- Left half of the control box on a walking trainer's back plate. It covers battery and electronics, and carries a button and a socket.
- Datum: the plate's rear face, its middle, and the box's lower edge. Distances below run rearward, leftward and up.
- A 60 x 40 mm tube runs rearward from the plate, centred 82 up. It is already fixed at both ends when the box goes on.
- Screws of 3.5 mm come through the plate at 92 left, 11 and 132 up, and enter 9 mm.
- A lid, 3 mm thick, lies at 143 up. Its 2.9 mm screws are at 22 rearward, 92 left and at 94 rearward, 52 left.
- The battery is 75 deep and 153 wide, centred 57 rearward. A sheet tray closes the bottom.
- In the left wall, 53 rearward: a 16 mm button at 112 up and a 12 mm socket at 68 up, with room for 24 mm behind the wall.
- Indoors, wiped often; light knocks.
- 100 a year.

The tube cannot be threaded through a finished box, so the box is split down the middle and each half comes on from its side. This half stops 0.2 mm short of the middle and has a notch with 1 mm of room round the tube.

At 100 a year a mould would not pay. Printed PA12 also allows screw bosses in two directions without slides. It is smoothed and painted, so it wipes clean.

The shell is 2.5 mm thick and 102 mm deep, which holds the battery with a few millimetres behind it. The rear corner has a 38 mm radius, so nothing sharp faces the helper; the battery's corner still clears it.

Front, bottom and top are open, for plate, tray and lid to close. The rim is an arc that passes 146 up at 62 rearward. With that point at 142 it would dip below the lid's lower face, at 143, from 48 to 84 rearward, and leave a slot of up to 1 mm through which a wet cloth could wet the electronics. At 146 the rim stays at least 2 mm above that face, and only the lid's play of 0.4 mm is left round its edge. The right half's designer is asked to raise the same point of its rim from 142 to 146. Four 12 mm bosses merge into the walls, two for the plate screws and two under the lid. Button and socket get plain holes of 16.2 and 12.2 mm.

CAD program (CadQuery, mm):

```python
"""Box half left."""

import cadquery as cq

TAPPING_PILOT = 2.3

STEM_Z = 1032
STEM_W = 60
STEM_H = 40
BOX_Z = 950
BOX_D = 102
BOX_W = 200
BOX_R = 38
BOX_WALL = 2.5
BOX_GAP = 0.2
BOX_LID_Z = 143
BOX_RIM = [(-BOX_D, 146), (-62, 146), (0, 156)]  # an arc that stays above the lid's lower face
BOX_SCREWS, BOX_LID_SCREWS = [(92, 11), (92, 132)], [(-22, 92), (-94, 52)]
RELEASE_AT = (-53, 112)
CHARGE_AT = (-53, 68)

top = BOX_RIM[-1][1]


def box_half(inset):
    return (
        cq.Workplane("XY")
        .box(BOX_D - inset, BOX_W / 2 - inset - BOX_GAP, top, centered=False)
        .translate((inset - BOX_D, BOX_GAP, 0))
        .edges("|Z and <X and >Y")
        .fillet(BOX_R - inset)
    )


above_rim = (
    cq.Workplane("XZ")
    .moveTo(*BOX_RIM[0])
    .threePointArc(*BOX_RIM[1:])
    .lineTo(0, top + 5)
    .lineTo(-BOX_D, top + 5)
    .close()
    .extrude(BOX_W, both=True)
)
stem = cq.Workplane("XY").box(BOX_D, STEM_W + 2, STEM_H + 2).translate((-BOX_D / 2, 0, STEM_Z - BOX_Z))
half = box_half(0).cut(box_half(BOX_WALL)).cut(above_rim).cut(stem)

fronts = cq.Workplane("YZ").pushPoints(BOX_SCREWS)
tops = cq.Workplane("XY", origin=(0, 0, BOX_LID_Z)).pushPoints(BOX_LID_SCREWS)
half = half.union(fronts.circle(12 / 2).extrude(-13)).union(tops.circle(12 / 2).extrude(-11))
half = half.cut(fronts.circle(2.8 / 2).extrude(-11)).cut(tops.circle(TAPPING_PILOT / 2).extrude(-9))

for at, d in ((RELEASE_AT, 16.2), (CHARGE_AT, 12.2)):
    half = half.cut(
        cq.Workplane("XZ", origin=(0, BOX_W / 2, 0)).moveTo(*at).circle(d / 2).extrude(BOX_WALL)
    )

result = half
```
